The rod carries the force of a 50 mm air cylinder to a guided slide. Distances are from the shoulder that its piston stack bears on.

- Behind the shoulder: a sleeve 21 mm long, then a piston 24 mm between its seats, both bored 15 mm. An M14x1.5 nut, 25 mm long, clamps them with up to 15 kN.
- Air must not leak through the piston's bore; an O-ring 12.5x1.5 is available.
- Ahead: a 20 mm lined bush and a rubber lip seal, without oil.
- The slide screws onto M18x1.5, 35 mm long, its tip at 526.7 mm. The rod must be held against turning there.
- Push is 1.96 kN, with the tip up to 1,060 mm from the cylinder's rear support.
- Indoor, dry and dusty. No bar chromed to a sliding fit is in stock. 3,000 a year.

Buckling comes first: 20 mm of steel over 1,060 mm holds about 14 kN, seven times the push. Dry air lets me use C45. The rod is turned at both ends, ground to 19.93 mm and hard chromed to a sliding fit, then polished for the lip seal.

The rear spigot is 14.96 mm and stops at 44 mm, 1 mm short of the 45 mm stack, so the nut clamps the piston and not the spigot's end. The O-ring lies in a 12.6 mm groove inside the piston's bore, squeezed 20%.

The weakest section is the 11.6 mm relief behind the M14 thread. There 15 kN gives 15,000 / 106 = 142 MPa, well under the yield of C45.

At the front a 2 mm long taper leads from the thread up to the full diameter. Two flats 18 mm apart take a spanner. They cut through the taper and end in sharp steps almost 1 mm deep, which would nick the lip seal on assembly. So bush and seal go on over a sleeve that covers the thread and fills the flats, no wider than the rod.

The part in FreeCAD (millimetres):

```python
"""Piston rod."""

import FreeCAD as App
import Part
from FreeCAD import Vector

STROKE = 450
BODY_D = 58
ROD_D = 20
TRAVEL = STROKE + 0.7  # the stroke is held to +1.4 / 0
COVER_L = 25
SPIGOT_L = 13
INNER_FACE = COVER_L + SPIGOT_L
PISTON_L = 26
SPIGOT_D = 15
DISH = 1
CUSHION_L = 21
TUBE_L = TRAVEL + PISTON_L + 2 * SPIGOT_L
BODY_L = TUBE_L + 2 * COVER_L
ROD_OUT = 58
ROD_END_L = 35
ROD_END_D = 18
ROD_GROUND_D = ROD_D - 0.07  # f7 once chromed
RELIEF_W, RELIEF_DEPTH, ROD_TAPER_L = 2.5, 1.2, 2
ROD_FLATS, ROD_FLAT_L = 18, 8
TAIL_D, TAIL_L = 14, 25  # M14 x 1.5 for the cushion nut
SPIGOT_PLAY, SPIGOT_LEAD = 0.04, 2
ROD_SPIGOT_L = CUSHION_L + PISTON_L - 2 * DISH - 1  # stops short, so that the nut clamps the piston
ROD_GASKET_GROOVE = (12.6, -34, 2)  # diameter, start, width
PISTON_X = INNER_FACE - BODY_L
SHOULDER_X = PISTON_X + PISTON_L - DISH + CUSHION_L
ROD_TIP = ROD_OUT - SHOULDER_X
ROD_END = [(ROD_END_D / 2 - RELIEF_DEPTH, ROD_TIP), (ROD_END_D / 2, ROD_TIP - RELIEF_DEPTH), (ROD_END_D / 2, ROD_TIP - ROD_END_L),
           (ROD_GROUND_D / 2, ROD_TIP - ROD_END_L - ROD_TAPER_L)]
ROD_TAIL = [(TAIL_D / 2 - RELIEF_DEPTH, -ROD_SPIGOT_L - TAIL_L), (TAIL_D / 2, RELIEF_DEPTH - ROD_SPIGOT_L - TAIL_L), (TAIL_D / 2, -ROD_SPIGOT_L),
            ((SPIGOT_D - SPIGOT_PLAY) / 2, SPIGOT_LEAD - ROD_SPIGOT_L), ((SPIGOT_D - SPIGOT_PLAY) / 2, 0), (ROD_GROUND_D / 2, 0)]
ROD_GROOVES = [(ROD_END_D - 2 * RELIEF_DEPTH, ROD_TIP - ROD_END_L, RELIEF_W), (TAIL_D - 2 * RELIEF_DEPTH, -ROD_SPIGOT_L - RELIEF_W, RELIEF_W), ROD_GASKET_GROOVE]


def polygon(points):
    """A face in the XZ plane from its (x, z) corners."""
    corners = [Vector(x, 0, z) for x, z in points]
    return Part.Face(Part.makePolygon(corners + corners[:1]))


def groove(d, start, width):
    """The section of an outside groove, to take out of the half section."""
    r = d / 2
    return polygon([(r, start), (r + BODY_D, start), (r + BODY_D, start + width), (r, start + width)])


def spanner_flats(across, start):
    """Cutters for two flats that face +-x, from a height up over a length of BODY_D."""
    return [Part.makeBox(BODY_D, BODY_D, BODY_D, Vector(x, -BODY_D / 2, start))
            for x in (across / 2, -across / 2 - BODY_D)]


section = polygon([(0, -ROD_SPIGOT_L - TAIL_L), *ROD_TAIL, *reversed(ROD_END), (0, ROD_TIP)])
section = section.cut([groove(*each) for each in ROD_GROOVES])
rod = section.Faces[0].revolve(Vector(0, 0, 0), Vector(0, 0, 1), 360)
rod = rod.cut(spanner_flats(ROD_FLATS, ROD_TIP - ROD_END_L - ROD_FLAT_L)).removeSplitter()

result = rod
Part.show(result)
```
